A push-pull link on a rover ends in small spherical bearings. Each ball has to stand off from the flat metal face that carries it, so that the link can lean. Please design the distance piece.

Datum: ball centre, along the M6 screw that clamps everything.
- The ball is 13 mm across and 9 mm wide, with a 6 mm bore.
- The carrying face is 13 mm from the centre.
- The link's lower eye is 29 mm across. It reaches 7 mm from the centre on one side, where its bore is 16 mm, and 5 mm on the other, where its bore is 14 mm. It has a distance piece on each side, the second under the screw's nut.
- The upper eye has one, and reaches 5.5 mm towards it with a 14 mm bore.
- Both eyes lean up to 20° and must touch nothing.

The link pulls across the screw with up to 670 N. Rain and grit get in. Six a year.

Two demands pull apart: a slim end at the ball so that the eye can lean, and a broad foot so that the screw isn't bent.

The length is 13 − 4.5 = 8.5 mm. At the ball the spacer is 9 mm across. With the upper eye leaning 20°, the edge of its bore comes to 7 cos 20° − 5.5 sin 20° = 4.7 mm from the axis, which leaves 0.2 mm.

The foot is 14 mm across and 1.5 mm thick, and a 45° cone joins it to the neck, about 0.2 mm clear of the leaning 16 mm bore. The pull makes 670 × 13 = 8.7 N m at the carrying face. With 6.7 mm from the axis to the foot's bearing edge, about 1,300 N of preload keeps it from tipping, and an M6 screw gives several times that.

It is turned from 303 stainless bar: it cuts freely and needs no coating that would wear off under the clamp. The bore is 6.1 mm.

The model, in OpenSCAD:

```openscad
// Ball spacer. z = 0 is the foot's outer face, 13 mm from the ball centre; z runs along the screw toward the ball.

$fn = 96;

BALL_SPACER_L = 8.5;
CHAMFER = 0.3;
// turned section, (r, z)
BALL_SPACER = [
    [3.05, 0],
    [7 - CHAMFER, 0],
    [7, CHAMFER],
    [7, 1.5],
    [4.5, 4],
    [4.5, BALL_SPACER_L],
    [3.05, BALL_SPACER_L]
];

module ball_spacer() {
    rotate_extrude()
        polygon(BALL_SPACER);
}

ball_spacer();
```
